Please design the inner sleeve of a combined bearing. It sits tight on a soft 45 mm k5 shaft and gives the needles their inner track. All positions run back from its front face.

Forty needles, 2.5 x 9.8 mm, are centred at 11 mm on a 51.5 mm circle. They run inside a 54 mm track and need 0.04 mm of diametral clearance before the bearing is fitted. The outer ring has a rib, 49.6 mm in bore, from 2.6 to 4.3 mm, with a 54 mm mouth in front of it. Off the shaft, the rib must stop the sleeve after 0.3 mm of rearward travel.

A washer with a 49.06 mm bore slides on from the rear and occupies 18.9 to 23.5 mm. From 20.9 mm back its bore opens to 51.6 mm, to house the wire ring, with a 0.4 mm chamfer at the step. A round 1.2 mm wire ring, 47.6 mm inside when fitted and centred at 21.5 mm, keeps it on. The shaft's shoulder stands at 23.5 mm.

The static radial load is 37 kN, in oil at up to 100 °C. We need 10,000 a year.

The soft shaft cannot serve as a raceway, so the sleeve is 100Cr6, turned from tube, hardened to 61 HRC and ground.

The needle circle less one needle and the clearance gives a 48.96 mm track: 51.5 - 2.5 - 0.04. That leaves a 1.98 mm wall, which relies on the shaft behind it. The k5 shaft can be up to 0.025 mm tight in the bore; it then swells the track by 0.023 mm and takes that much of the clearance.

A 52.8 mm lip, 2.3 mm long, stands 0.3 mm before the rib and overlaps it by 1.6 mm a side. It clears the mouth by 0.6 mm a side. Behind the lip a relief, 1.1 mm wide and 0.3 mm deep, lets the wheel run out.

The wire's groove is 1.3 mm wide with a round bottom. It is 0.68 mm deep, so more than half the wire sinks in, and it leaves 1.3 mm of wall. A lead-in at the rear, 0.9 mm long and 0.5 mm deep, guides the needles and washer on and spreads the wire ring. The lip's back edge also has a small flat, 0.3 mm deep.

The part in build123d (millimetres):

```python
"""Sleeve, drawn from its front face at Z = 0 with its rear upward.

MOUTH_DEPTH, BALL_Z, WASHER_Z and SLEEVE_Z count from the outer ring's front face, 1.5 mm behind the sleeve's.
The bearing's balls run between the outer ring and the washer.
"""

from build123d import *

NEEDLE_D = 2.5
NEEDLE_CIRCLE = 51.5
RADIAL_PLAY = 0.04
BALL_D = 2
BALL_Z = 16.7
GROOVE_DEPTH = 0.3
RACE_GAP = BALL_D - 2 * GROOVE_DEPTH
MOUTH_DEPTH = 1.1
RELIEF_W = 1.1
RELIEF_DEPTH = 0.3
WASHER_W = 4.6
WASHER_Z = BALL_Z + RACE_GAP / 2
BORE, CHAMFER = 45, 0.6  # tolerance to ISO 492, for a k5 shaft
SLEEVE_Z, LIP_D = -1.5, 52.8
FLAT_DEPTH, FLAT_L = 0.3, 0.8
END_FLOAT = 0.3  # the lip runs clear of the rib; off its shaft it keeps the unit together and the balls in their grooves
LEAD_IN, LEAD_IN_DEPTH = 0.9, 0.5
SLEEVE_W = WASHER_Z + WASHER_W - SLEEVE_Z
LIP_W = MOUTH_DEPTH - END_FLOAT - SLEEVE_Z
RACE_D = NEEDLE_CIRCLE - NEEDLE_D - RADIAL_PLAY
WIRE_D = 1.2
SNAP_GROOVE_D, SNAP_GROOVE_R, SNAP_Z = 47.6, 0.65, SLEEVE_W - 2


def band(bore, outside, start, end):
    """Half section of a plain ring."""
    return Pos(bore / 2, start) * Rectangle((outside - bore) / 2, end - start, align=Align.MIN, mode=Mode.PRIVATE)


def corners(section, *places):
    """The corners of a half section at these (diameter, height) places."""
    return [section.vertices().sort_by_distance((d / 2, z, 0))[0] for d, z in places]


with BuildPart() as sleeve:
    with BuildSketch(Plane.XZ) as section:
        add(band(BORE, LIP_D, 0, LIP_W))
        add(band(BORE, RACE_D, LIP_W, SLEEVE_W))
        # Grinding relief behind the lip
        add(band(RACE_D - 2 * RELIEF_DEPTH, RACE_D, LIP_W, LIP_W + RELIEF_W), mode=Mode.SUBTRACT)
        # Groove for the snap ring
        with Locations((SNAP_GROOVE_D / 2 + WIRE_D, SNAP_Z)):
            SlotOverall(2 * WIRE_D, 2 * SNAP_GROOVE_R, mode=Mode.SUBTRACT)
        # Lead-in for needles, washer and snap ring
        with Locations((RACE_D / 2, SLEEVE_W)):
            Polygon((0, -LEAD_IN), (0, 0), (-LEAD_IN_DEPTH, 0), align=None, mode=Mode.SUBTRACT)
        chamfer(corners(section, (BORE, 0), (BORE, SLEEVE_W), (LIP_D, 0)), CHAMFER)
    revolve(axis=Axis.Z)
    # Flat on the lip's back edge
    with Locations((LIP_D / 2 - FLAT_DEPTH, 0, LIP_W)):
        Box(CHAMFER, LIP_D, FLAT_L, align=(Align.MIN, Align.CENTER, Align.MAX), mode=Mode.SUBTRACT)

result = sleeve.part
```
